This is one of eight sounding pieces that hang in a circle in a garden wind chime. Its own first note should be about 3.1 kHz. It hangs upright on a 1.5 mm polyester cord, tied to it near its top, with its axis 55 mm from the chime's. A wooden striker, 50 mm across, hangs on the chime's axis and hits it about 60 mm below its top; at rest the two must be at least 20 mm apart. The wind sail begins 220 mm below the piece's top. It may weigh up to 35 g and must take a downward tug of 19 N. It lives outdoors, should be blue-green all over, cut ends included, and must not chafe its cord. We need 20,000 of this note a year.

The gap to the striker allows at most 20 mm of diameter. A solid aluminium bar 15.875 mm across would weigh about 80 g at this note, so I take a 6063 tube of that diameter with a 1.3 mm wall. It leaves a 22 mm gap.

- **Length:** from f = 3.56 × c × K / L², with c = 5,050 m/s and K = 5.17 mm, 173 mm gives 3.1 kHz, but that formula is for slender bars. In a tube this short, shear and rotary inertia take off nearly 5%, so as drawn it sounds at about 2.97 kHz, most of a semitone flat. For 3.1 kHz the length must come down to 169 mm before it is made. The tube weighs 28 g and ends well above the sail.
- **Hanging:** two opposite 3.5 mm holes, 15.5 mm below the top, take a loop of cord that runs over the rim, so the tube hangs plumb. Holes at the still point, 39 mm down, would let it ring longer but need a much longer loop.
- **Edges:** the rims and the holes' inner edges are rounded to 0.2 mm, and the outer mouths are countersunk to 4 mm, to spare the cord.
- **Process:** saw, drill, tumble, then anodise and dye, so that the ends take the colour too.

The model, in FreeCAD:

```python
"""Tube A. Hangs down from its top rim; the cross hole runs along Y."""

import FreeCAD as App
import Part
from FreeCAD import Vector

TUBE_D = 15.875
TUBE_WALL = 1.3  # the thinnest that the tumbler takes at these lengths
TUBE_EDGE_R = 0.2  # tumbled, inside and out, so that no edge cuts the cord
TUBE_HOLE_D = 3.5
TUBE_HOLE_SINK_D = 4  # where the cord turns into the hole
TUBE_HOLE_DOWN = 15.5
TUBES = {
    "A": (173, 63, -20),
    "B": (190, 66, 0),
    "C": (180, 64, 0),
    "D": (166, 67, -35),
    "E": (171, 51, 10),
    "F": (175, 48, -35),
    "G": (168, 52, -40),
    "H": (177, 55, 0),
}
length = TUBES["A"][0]
bore_r = TUBE_D / 2 - TUBE_WALL

bottom = Vector(0, 0, -length)
tube = Part.makeCylinder(TUBE_D / 2, length, bottom).cut(
    Part.makeCylinder(bore_r, length, bottom)
)
rims = [e for e in tube.Edges if isinstance(e.Curve, Part.Circle)]
tube = tube.makeFillet(TUBE_EDGE_R, rims)

# the cross hole, with a 90 degree countersink at each end
over = 1  # the cutters start this far outside the tube
start = TUBE_D / 2 + over
tube = tube.cut(
    Part.makeCylinder(
        TUBE_HOLE_D / 2, 2 * start, Vector(0, -start, -TUBE_HOLE_DOWN), Vector(0, 1, 0)
    )
)
sink_r = TUBE_HOLE_SINK_D / 2 + over
for side in (1, -1):
    tube = tube.cut(
        Part.makeCone(
            sink_r,
            0,
            sink_r,
            Vector(0, side * start, -TUBE_HOLE_DOWN),
            Vector(0, -side, 0),
        )
    )

# the rims of the cross hole inside the bore
box = App.BoundBox(
    -TUBE_HOLE_D,
    -bore_r,
    -TUBE_HOLE_DOWN - TUBE_HOLE_D,
    TUBE_HOLE_D,
    bore_r,
    -TUBE_HOLE_DOWN + TUBE_HOLE_D,
)
rims = [e for e in tube.Edges if box.isInside(e.CenterOfMass)]
tube = tube.makeFillet(TUBE_EDGE_R, rims)

result = tube
Part.show(result)
```
